- Gives a motor's mounting face an M5 thread that pulls on a steel bar inside, not on the thin aluminium roof.
- Heights are from the bar's underside.
- Bar: 3.7 mm thick, bored 8.00 mm, with a counterbore 10.2 mm wide and 1.8 deep from below. The bore has a 0.3 mm chamfer at the counterbore. The insert goes in from below and must stay put before any screw is fitted.
- Core iron lies 0.2 mm under the bar.
- Roof: 8.2 mm hole, top face at 8.5 mm. The machine's carriage is clamped on this face and must touch nothing else.
- Screw: M5 from above, 4 N·m, about 4.5 kN.
- Needed: 6,000 a year.

A round, threaded part at this number is a lathe job, in C45 bright bar with nickel plating.

The load goes up through a flange, 10 mm across and 1.8 mm thick, which fills the counterbore's depth and stays flush underneath. It bears from the chamfer's 8.6 mm out to 10 mm, on 20.5 mm²: 4,500 / 20.5 = 220 MPa. That is about the yield of plain mild steel, hence C45. Shear round the flange's root is 4,500 / (π × 8.04 × 1.8) = 99 MPa.

The shank is 8.04 mm, a 0.04 mm press in the bar, which holds the insert and stops it turning. It still passes the roof's 8.2 mm hole. The press squeezes the bore at that height, so the thread has to be gauged after pressing.

The insert is 8.3 mm long and ends 0.2 mm below the mounting face, so the carriage sits on the roof alone. Below a 6.4 mm countersink, 7.6 mm of thread remains, one and a half diameters. A 0.3 mm chamfer leads the shank in.

CAD program (FreeCAD, mm):

```python
"""Fixing insert."""

import FreeCAD as App
import Part
from FreeCAD import Vector

LEAD_IN = 0.3  # chamfer on the shank's upper end
PLATE_T = 4
COVER_T = 4.3
AIR_GAP, MOUNT_H = 0.5, 40
COIL_Z = PLATE_T + COVER_T + AIR_GAP
HOUSING_H = MOUNT_H - COIL_Z
ROOF = 4.5
CEILING = HOUSING_H - ROOF
BAR_FOOT_H = 2.4
LIP_T = 1.6
BAR_Z = CEILING - LIP_T - BAR_FOOT_H
FIX_THREAD = 5
FIX_CSK = 6.4
INSERT_D = 8
INSERT_L = HOUSING_H - BAR_Z - 0.2
INSERT_PRESS = 0.04
FLANGE_D = 10
FLANGE_T = 1.8


def make_fixing_insert():
    r, seat, bore = INSERT_D / 2 + INSERT_PRESS / 2, FLANGE_D / 2, FIX_THREAD / 2
    points = [(bore, 0), (seat, 0), (seat, FLANGE_T), (r, FLANGE_T), (r, INSERT_L - LEAD_IN), (r - LEAD_IN, INSERT_L),
              (FIX_CSK / 2, INSERT_L), (bore, INSERT_L - FIX_CSK / 2 + bore), (bore, 0)]
    profile = Part.Face(Part.makePolygon([Vector(x, 0, z) for x, z in points]))
    return profile.revolve(Vector(0, 0, 0), Vector(0, 0, 1), 360)


result = make_fixing_insert()
Part.show(result)
```
